Four road rollers carry the lower run of each track on our panel cleaning robot. Their axles are fixed to the body at the inner end only, and this part ties the outer ends together.

Take the point midway along the row of axles as datum. The axles are 10 mm thick, stand 102 mm apart in one line, and end in M6 threads, all in one plane. The outer cover's inner face lies 35 mm outboard of that plane. The part is held to it at one point, 47.4 mm above the datum, by a 30 mm long hexagon spacer with an M6 stud. The belt's edge runs 4 mm inboard of the axle ends.

A module frame can put half the robot's weight on one roller, which brings 165 N upward to any one axle end. It is wet outdoors. Quantity: 600 a year.

The 35 mm to the cover, less the 30 mm spacer, leaves room for a 5 mm flat plate. Laser cutting makes it whole, with no bends and no tooling, and anodising protects it from the wet.

The strip is 20 mm high and 326 mm long, with round ends and four 6.6 mm holes for the axle screws. A web rises from its middle to a fifth 6.6 mm hole for the spacer. The web is 77 mm wide where it leaves the strip and narrows to a rounded top, so it stiffens the strip between the two inner axles.

The worst case is 165 N on an end axle, with the other axles holding the plate level. At the foot of the web, 114 mm away, that bends a 20 × 5 section: 165 × 114 / 333 = 56 MPa. 6061-T6 takes several times that.

The model, in build123d:

```python
"""Roller rail."""

import math
from functools import cache
from build123d import *

CLEAR = {3: 3.4, 4: 4.5, 5: 5.5, 6: 6.6, 8: 9}  # clearance holes
BELT_PITCH = 10
WHEEL_TEETH = 32
BELT_TEETH = 136
PITCH_R = WHEEL_TEETH * BELT_PITCH / 2 / math.pi
WHEEL_R, BELT_TOOTH_H = PITCH_R - 1, 2.5
AXLE_Z = 65
DRIVE_Y = 255
WHEELBASE = (BELT_TEETH - WHEEL_TEETH) * BELT_PITCH / 2
ROLLER_D = 64
ROLLER_MID, ROLLER_PITCH = DRIVE_Y - WHEELBASE / 2, 102
ROLLER_Y = [ROLLER_MID + (k - 1.5) * ROLLER_PITCH for k in range(4)]
ROLLER_Z = AXLE_Z - WHEEL_R + BELT_TOOTH_H + ROLLER_D / 2
RAIL_T, RAIL_W, TIE_Z = 5, 20, 97
FROM_BASE = (Align.CENTER, Align.CENTER, Align.MIN)


def boss(d, length, *places, mode=Mode.ADD):
    """Cylinders that start at the places (points or locations) and run along their z."""
    with Locations(*places):
        Cylinder(d / 2, length, align=FROM_BASE, mode=mode)


def holes(d, depth, *places):
    boss(d, depth, *places, mode=Mode.SUBTRACT)


@cache
def make_roller_rail():
    """Ties the outer ends of the four axles. The origin is midway between them."""
    rise = TIE_Z - ROLLER_Z
    with BuildPart() as rail:
        with BuildSketch():
            SlotCenterToCenter(3 * ROLLER_PITCH, RAIL_W)
            Polygon((-45, 0), (45, 0), (9, rise + 10), (-9, rise + 10), align=None)
            fillet(vertices().group_by(Axis.Y)[-1], 8)
        extrude(amount=RAIL_T)
        holes(CLEAR[6], RAIL_T, *[(y - ROLLER_MID, 0) for y in ROLLER_Y])
        holes(CLEAR[6], RAIL_T, (0, rise))
    return rail.part


result = make_roller_rail()
```
